Two axles cross the sheet steel base of a wall printer. Each end runs in a sealed 6004 bearing (20 x 42 x 12 mm) just inside the base's wall, and this part holds that bearing.

From the axle's centre:
- The wall is 4 mm thick. It ends 27 mm below the axle; the deck is 51 mm above.
- A 30 mm wide slot, open at the bottom, lets the axle in from below with its bearings already fitted.
- Four holes for M5 screws lie 29 mm to each side and 14 mm above and below. On one axle they are slots, so that the part can slide 1.5 mm each way to tighten a belt.
- Screws go in from outside the base.
- The bearing must not creep along the axle either way.

Load: 450 N upward, when one floor wheel takes half the machine's weight at a sill. The shop needs 800 a year.

The wall itself can be one side of the bearing's seat. Its slot is 30 mm wide and the bearing 42 mm, so the sheet covers the outer ring at both sides and, with the part in mid-slot, stays 1.5 mm clear of the 27 mm inner ring. On the axle that slides, this gap is gone at the end of the 1.5 mm, and the M5 screws' 0.25 mm of play in their 5.5 mm slots lets the sheet overlap the turning ring by 0.25 mm and rub on it. So the base's designer is asked to widen the wall's two slots for that axle from 30 to 34 mm: the ring then stays at least 1.75 mm clear, and the sheet still reaches at least 2.25 mm over the bearing's edge at each side. The housing is the same on both axles, and only has to supply the bore and the other shoulder.

That makes a block of 76 x 52 x 16 mm, milled from 6061 with every feature cut from the face that meets the wall. The seat is bored 42 mm H7 and 12 mm deep, with a 0.4 mm chamfer to start the bearing. Behind it a 32 mm hole leaves a shoulder 5 mm wide.

Four M5 threads run through the block, so the screws need no nuts inside the base. Half the height is 26 mm, which keeps the block just above the wall's lower edge and leaves 5 mm of metal over the bearing. The load of 450 N is small for that.

The model, in CadQuery:

```python
"""Bearing housing."""

import cadquery as cq


def grid(across, along):
    return [(u, v) for u in across for v in along]


def both(size, middle=0):
    return (middle - size, middle + size)


BEARING = (20, 42, 12)  # 6004
HOUSING, HOUSING_SCREWS, HOUSING_BORE = (76, 52, 16), grid(both(29), both(14)), 32

w, h, t = HOUSING
housing = (
    cq.Workplane("XY", origin=(0, 0, -t))
    .box(w, h, t, centered=(True, True, False))
    .edges("|Z")
    .fillet(6)
    .faces(">Z")
    .workplane(origin=(0, 0, 0))
    .cboreHole(HOUSING_BORE, BEARING[1], BEARING[2])  # seat of a 6004 bearing, H7
    .faces(">Z")
    .edges(cq.selectors.RadiusNthSelector(-1))
    .chamfer(0.4)
    .faces(">Z")
    .workplane(origin=(0, 0, 0))
    .pushPoints(HOUSING_SCREWS)
    .hole(5)
)

result = housing
```
